This is the frame of a peristaltic dispensing pump, 300 a year, carrying 254 N of spring load between crankshaft and gap selector. In mm right, up and back from the rotor's axis at the head's front plane, it takes 608 bearings from 23 and 35.5 back, 7 mm guide-rod bushes at ±22.5 and 30.5 back, 10 mm crankshaft bushes from 8 and 30.7 right, 27 up and 37 back, an 8 mm selector with 8.5 mm O-ring 82.5 up, 6.3 mm tube legs at ±26.85 and 11 back with 14.7 × 3 mm collars 78.5 up, 6 mm front-plate dowels at (0, 93) and (−36, 20), the 8 × 2 mm magnets that hold that plate at (±15, 27.5) and (±15, 91), and M3 motor-mount screws at (±13, ±7). A pressure block drops 9.3 below the rotor, a lever swings 120° on the right, tube holders, guard sensor and case attach, and drips must not enter the case's top seam.

One piece locates rotor shaft, guide rods and selector; it is milled from 6061-T6 and anodised. At 300 a year a casting die does not pay, and the bores would still need machining.

Both main bearings share one 22 mm bore, cut from the back up to a 19.5 mm lip, so they stand in line; its open end also centres the motor mount. Each guide rod's bushes share a straight 7 mm bore. A lug beside the crank carries the inner crankshaft bush, so the crank does not hang from the outer bush alone.

Slots 3.2 mm high hold the 3 mm connector collars against the rollers' drag on the tube. At the selector, a 10 mm mouth passes the 8.5 mm O-ring freely, and a 20° cone squeezes it into the 8 mm bore.

A 4 mm ledge reaches under the case's top seam, and its 2 × 1.8 mm gutter leads drips to the sides.

CAD program (CadQuery, mm):

```python
"""Head body.

x runs right, y back and z up. The origin lies 50 below the rotor's axis and 3 in front of the head's front plane.
"""

from math import cos, radians, sin, sqrt, tan
import cadquery as cq

WIDTH = 85
HEIGHT = 148
SIDE = WIDTH / 2
PLATE_T, HEAD_BACK = 3, 48.5
RECESS_X = 36.5  # floor of the lever's recess
NOTCH_Y, CHEEK_Z = 29, 15.5
BEVEL, EDGE_BREAK = 1.2, 0.3
AXIS_Z, SHOULDER_Z = 50, 59
POST_INSET = 4.25
POSTS = [(x, 115) for x in (POST_INSET - SIDE, RECESS_X - POST_INSET)]
PIN_L = 12
PIN_HOLE = 5.97
PINS = [(0, 143, 0), (-36, 70, 1.2)]  # x, z and y of the end
MAGNET_D, MAGNET_T, MAGNETS = 8, 2, [(x, z) for x in (-15, 15) for z in (77.5, 141)]
GUARD_X = -34.5
GUARD_Z = 89
GUARD_THREAD = 11
TUBE_BORE, TUBE_WALL, TUBE_Y = 3.1, 1.6, 14  # size 16 pump tube
TUBE_R = TUBE_BORE / 2 + TUBE_WALL
MAIN_BEARING = (8, 12.5, 22, 7)
SMALL_PIN_D = 3
SEAT_D = MAIN_BEARING[2]
CHAMBER_Y, CHAMBER_R, LIP_D = 25, 25.5, 19.5
BEARING_YS = (26, 38.5)
MOUNT_SCREWS = [(x, z) for x in (-13, 13) for z in (-7, 7)]
PIVOT_Y, PIVOT_Z, HUB_R, SWING = 40, 77, 7, 120
LEVER_FRONT = [(-HUB_R, 0), (-HUB_R, -14.5), (-39.5, -54), (-39.5, -75)]
LEVER_BACK = [(-35, -75), (-35, -56.5), (HUB_R, -19), (HUB_R, 0)]
CRANK_R = 7
CRANK_LEAN = 20
CRANK_BUSH = (8, 10, 6)
ROD_X = 22.5
ROD_Y = 33.5
ROD_BUSH = (6, 7, 10)
LINK_L = 25
CRANK_PIN = (PIVOT_Y - CRANK_R * sin(radians(CRANK_LEAN)), PIVOT_Z + CRANK_R * cos(radians(CRANK_LEAN)))
WRIST_Z = CRANK_PIN[1] + sqrt(LINK_L**2 - (ROD_Y - CRANK_PIN[0]) ** 2)  # the wrist pin lies in the plane of rods and springs
CARRIER_ZS = (-12.5, -2.5)
SPRING_L = 18
BAY_W, BAY_ZS, BAY_BACK = 58, (7, 28.5), 40
ROOM_X, ROOM_ZS, ROOM_Y, NICHE_X, NICHE_TOP, LUG_XS, LUG_TOP = 30, (63, 143), 26.5, -38, 110, (8, 15), 85
CORNER_R = 3.2
SPRING_Z = WRIST_Z + CARRIER_ZS[1]
YOKE_Z = SPRING_Z + SPRING_L
YOKE_T = 5
SELECTOR_D = 8
ECCENTRIC_D = 6.5
THROW = 0.55
SELECTOR_Z = YOKE_Z + YOKE_T + ECCENTRIC_D / 2 + THROW
DIAL_R = 8.8
DIAL_FLOOR = 10
MOUTH_D, LEAD_IN_D, LEAD_IN_ANGLE = 10, 9, 20  # the O-ring passes the mouth freely and is squeezed by the cone, ISO 3601-2
LEAD_IN_L = (LEAD_IN_D - SELECTOR_D) / 2 / tan(radians(LEAD_IN_ANGLE))
CHANNEL_XS, CHANNEL_Y = (21, 30), 21
TUBE_X = CHANNEL_XS[1] - TUBE_R
COLLAR_Z = 128.5
COLLAR_T = 3
COLLAR_SLOT_D = 15
COLLAR_SLOT_H = 3.2
BARB_L = 9
BARB_ROOM, BARB_ROOM_RAMP = 2.5, 5  # the channels widen beside the barbs, over which size 17 tube is 11 across
HOLDER_ZS = {-1: 91.5, 1: 110.5}
HOLDER_H = 16
POCKET_END = -9
HOLDER_SCREW_X = 15.5
HOLDER_SCREW_Z = 3.8
SHEET = 1.5
INNER = SIDE - SHEET
FLANGE_H = 15
FLANGE_HOLE_H = 9
LEDGE_X, LEDGE_L, LEDGE_TOP, GUTTER_W, GUTTER_DEPTH = INNER - 0.1, 4, HEIGHT - SHEET - 0.1, 2, 1.8
ROOF_Z = HEIGHT - FLANGE_H - 0.5
ROOF_SCREW_X = 34
ROOF_SCREW_Z = ROOF_Z - FLANGE_HOLE_H
CASE_SCREW_X = 32.5
TAP_DRILL = {3: 2.5, 4: 3.3, 5: 4.5}
BOTH = (-1, 1)
AFT = (0, 1, 0)


def front(y):
    return cq.Workplane("XZ", origin=(0, y, 0))


def pocket(xs, zs, depth):
    """A rounded pocket between two pairs of limits, from the front."""
    return (
        front(0)
        .center(sum(xs) / 2, sum(zs) / 2)
        .rect(abs(xs[1] - xs[0]), abs(zs[1] - zs[0]))
        .extrude(-depth)
        .edges("|Y")
        .fillet(CORNER_R)
    )


def drill(y, places, d, depth):
    """Holes that run aft from y, at places in x and z."""
    return front(y).pushPoints(places).circle(d / 2).extrude(-depth)


def tap(places, d, depth):
    """A blind thread with its deeper core hole."""
    thread = front(HEAD_BACK).pushPoints(places).circle(d / 2).extrude(depth)
    core = front(HEAD_BACK).pushPoints(places).circle(TAP_DRILL[d] / 2).extrude(depth + 2)
    return thread.union(core)


def round_near(sketch, radius, *points):
    for p in points:
        sketch = sketch.reset().vertices(cq.selectors.NearestToPointSelector(p)).fillet(radius)
    return sketch.reset()


def recess_outline():
    """The lever's recess in y and z. The lever stops on the nose below and on the lip above."""
    pivot = cq.Vector(PIVOT_Y, PIVOT_Z)
    c, s = cos(radians(-SWING)), sin(radians(-SWING))
    knee, tip = (pivot + cq.Vector(c * y - s * z, s * y + c * z) for y, z in LEVER_FRONT[2:])
    low, high = (pivot + cq.Vector(*p) for p in LEVER_BACK[1:3])
    slope = (high - low).normalized()
    wall, room = PIVOT_Y + HUB_R + 0.5, HUB_R + 0.5
    corner = (knee - (tip - knee).normalized() * 2.5).toTuple()
    nose = (low + slope * 7.5).toTuple()
    ramp = (low + slope * 12.5).toTuple()
    heel, crown = (wall, high.y - 0.6), (wall, PIVOT_Z + room / 2)
    recess = cq.Sketch().polygon(
        [
            (-10, -5),
            (NOTCH_Y, -5),
            (NOTCH_Y, CHEEK_Z),
            (nose[0], CHEEK_Z),
            nose,
            ramp,
            heel,
            crown,
            (25, 108.5),
            corner,
            tip.toTuple(),
            (-10, tip.y),
            (-10, -5),
        ]
    )
    recess = round_near(recess, HUB_R, heel, crown)
    recess = round_near(recess, CORNER_R, corner, (nose[0], CHEEK_Z), nose)
    return round_near(recess, 2, (NOTCH_Y, CHEEK_Z))


head = (
    front(PLATE_T)
    .center(0, HEIGHT / 2)
    .rect(WIDTH, HEIGHT)
    .extrude(PLATE_T - HEAD_BACK)
    .edges("|Y and >Z")
    .chamfer(BEVEL)
)

# A ledge pilots the case; its gutter leads drips from the seam to the sides
ledge = (
    cq.Workplane("YZ")
    .polyline(
        [
            (HEAD_BACK, ROOM_ZS[1]),
            (HEAD_BACK + LEDGE_L, ROOM_ZS[1]),
            (HEAD_BACK + LEDGE_L, LEDGE_TOP),
            (HEAD_BACK + GUTTER_W, LEDGE_TOP),
            (HEAD_BACK + GUTTER_W, LEDGE_TOP - GUTTER_DEPTH),
            (HEAD_BACK, LEDGE_TOP - GUTTER_DEPTH),
        ]
    )
    .close()
    .extrude(LEDGE_X, both=True)
)
head = head.union(ledge)

recess = cq.Workplane("YZ", origin=(RECESS_X, 0, 0)).placeSketch(recess_outline()).extrude(SIDE)
head = head.cut(recess)

# Room for the pressure block, round the boss of the main bearings
boss_r = 20
boss_x = sqrt(boss_r**2 - (SHOULDER_Z - AXIS_Z) ** 2)
notch = (
    front(0)
    .moveTo(-SIDE, 0)
    .lineTo(RECESS_X, 0)
    .lineTo(RECESS_X, SHOULDER_Z)
    .lineTo(boss_x, SHOULDER_Z)
    .threePointArc((0, AXIS_Z - boss_r), (-boss_x, SHOULDER_Z))
    .lineTo(-SIDE, SHOULDER_Z)
    .close()
    .extrude(-NOTCH_Y)
    .edges("|Y")
    .filter(lambda e: abs(e.Center().x) < boss_r)
    .fillet(CORNER_R)
)
head = head.cut(notch)
head = (
    head.edges("|Y")
    .edges(cq.selectors.NearestToPointSelector((-SIDE, (PLATE_T + NOTCH_Y) / 2, SHOULDER_Z)))
    .chamfer(EDGE_BREAK)
)
head = head.cut(pocket((-BAY_W / 2, BAY_W / 2), BAY_ZS, BAY_BACK))

# Rotor chamber, tube channels, pockets for the holders, slots for the connectors' collars
head = head.cut(drill(0, [(0, AXIS_Z)], 2 * CHAMBER_R, CHAMBER_Y))
head = head.cut(pocket((-CHANNEL_XS[1], CHANNEL_XS[1]), (AXIS_Z, SHOULDER_Z + 8), CHAMBER_Y))
tip = COLLAR_T / 2 + BARB_L
channel = (
    front(0)
    .polyline(
        [
            (CHANNEL_XS[0], SHOULDER_Z),
            (CHANNEL_XS[1], SHOULDER_Z),
            (CHANNEL_XS[1], COLLAR_Z - tip - BARB_ROOM_RAMP),
            (CHANNEL_XS[1] + BARB_ROOM, COLLAR_Z - tip),
            (CHANNEL_XS[1] + BARB_ROOM, COLLAR_Z + tip),
            (CHANNEL_XS[1], COLLAR_Z + tip + BARB_ROOM_RAMP),
            (CHANNEL_XS[1], HEIGHT),
            (CHANNEL_XS[0], HEIGHT),
        ]
    )
    .close()
    .extrude(-CHANNEL_Y)
    .edges("|Y")
    .edges(">X")
    .fillet(CORNER_R)
)
head = head.cut(channel).cut(channel.mirror("YZ"))
for s, z in HOLDER_ZS.items():
    holder_zs = (z - HOLDER_H / 2 - 0.15, z + HOLDER_H / 2 + 0.15)
    head = head.cut(pocket((s * POCKET_END, s * (CHANNEL_XS[1] - 1)), holder_zs, CHANNEL_Y))
collar_slots = (
    cq.Workplane("XY", origin=(0, 0, COLLAR_Z))
    .pushPoints([(s * TUBE_X, 0) for s in BOTH])
    .slot2D(2 * TUBE_Y + COLLAR_SLOT_D, COLLAR_SLOT_D, 90)
    .extrude(COLLAR_SLOT_H / 2, both=True)
)
head = head.cut(collar_slots)
head = (
    head.edges(">Z")
    .edges(
        cq.selectors.BoxSelector(
            (-CHANNEL_XS[1] - 0.1, PLATE_T + 1, HEIGHT - 1),
            (CHANNEL_XS[1] + 0.1, CHANNEL_Y + 1, HEIGHT + 1),
        )
    )
    .chamfer(BEVEL)
)

# Room for the toggle, with the lug of the crankshaft's inner bush
room = (
    front(ROOM_Y)
    .polyline(
        [
            (NICHE_X, ROOM_ZS[0]),
            (LUG_XS[0], ROOM_ZS[0]),
            (LUG_XS[0], LUG_TOP),
            (LUG_XS[1], LUG_TOP),
            (LUG_XS[1], ROOM_ZS[0]),
            (ROOM_X, ROOM_ZS[0]),
            (ROOM_X, ROOM_ZS[1]),
            (-ROOM_X, ROOM_ZS[1]),
            (-ROOM_X, NICHE_TOP),
            (NICHE_X, NICHE_TOP),
        ]
    )
    .close()
    .extrude(-HEAD_BACK)
    .edges("|Y")
    .filter(lambda e: abs(e.Center().z - LUG_TOP) > 1)
    .fillet(CORNER_R)
)
head = head.cut(room)

# The selector's pointer swings in a half round, from stop to stop
stop_x = sqrt(DIAL_R**2 - (SMALL_PIN_D / 2) ** 2)
dial = (
    front(0)
    .center(0, SELECTOR_Z)
    .moveTo(-stop_x, SMALL_PIN_D / 2)
    .threePointArc((0, -DIAL_R), (stop_x, SMALL_PIN_D / 2))
    .close()
    .extrude(-DIAL_FLOOR)
    .edges("|Y")
    .fillet(1.6)
)
head = head.cut(dial)
head = head.cut(drill(0, [(0, SELECTOR_Z)], MOUTH_D, DIAL_FLOOR))
head = head.cut(drill(0, [(0, SELECTOR_Z)], SELECTOR_D, ROOM_Y))
lead_in = cq.Solid.makeCone(
    LEAD_IN_D / 2, SELECTOR_D / 2, LEAD_IN_L, cq.Vector(0, DIAL_FLOOR, SELECTOR_Z), cq.Vector(*AFT)
)
head = head.cut(cq.Workplane(obj=lead_in))

head = head.cut(drill(0, [(GUARD_X, GUARD_Z)], 5, ROOM_Y))
head = head.cut(drill(PLATE_T + GUARD_THREAD, [(GUARD_X, GUARD_Z)], 6, ROOM_Y))
head = head.cut(drill(0, [(0, AXIS_Z)], LIP_D, HEAD_BACK))
head = head.cut(drill(BEARING_YS[0], [(0, AXIS_Z)], SEAT_D, HEAD_BACK))
crank_bore = (
    cq.Workplane("YZ", origin=(LUG_XS[0], PIVOT_Y, PIVOT_Z))
    .circle(CRANK_BUSH[1] / 2)
    .extrude(SIDE - LUG_XS[0])
)
head = head.cut(crank_bore)
rod_bores = (
    cq.Workplane("XY")
    .pushPoints([(s * ROD_X, ROD_Y) for s in BOTH])
    .circle(ROD_BUSH[1] / 2)
    .extrude(ROOM_ZS[0])
)
head = head.cut(rod_bores)
for x, z, y in PINS:
    head = head.cut(drill(y, [(x, z)], PIN_HOLE, PIN_L + 1))
head = head.cut(drill(PLATE_T, POSTS, 3.3, 1))  # room for the tips of the posts' screws
head = head.cut(drill(PLATE_T, MAGNETS, MAGNET_D + 0.1, MAGNET_T + 0.1))
holder_screws = [(s * HOLDER_SCREW_X, z + s * HOLDER_SCREW_Z) for s, z in HOLDER_ZS.items()]
head = head.cut(drill(CHANNEL_Y, holder_screws, 3, ROOM_Y - CHANNEL_Y))
head = head.cut(tap([(x, AXIS_Z + z) for x, z in MOUNT_SCREWS], 3, 8.5))
head = head.cut(tap([(s * CASE_SCREW_X, FLANGE_HOLE_H) for s in BOTH], 4, 8))
head = head.cut(tap([(s * ROOF_SCREW_X, ROOF_SCREW_Z) for s in BOTH], 3, 8))

result = head
```
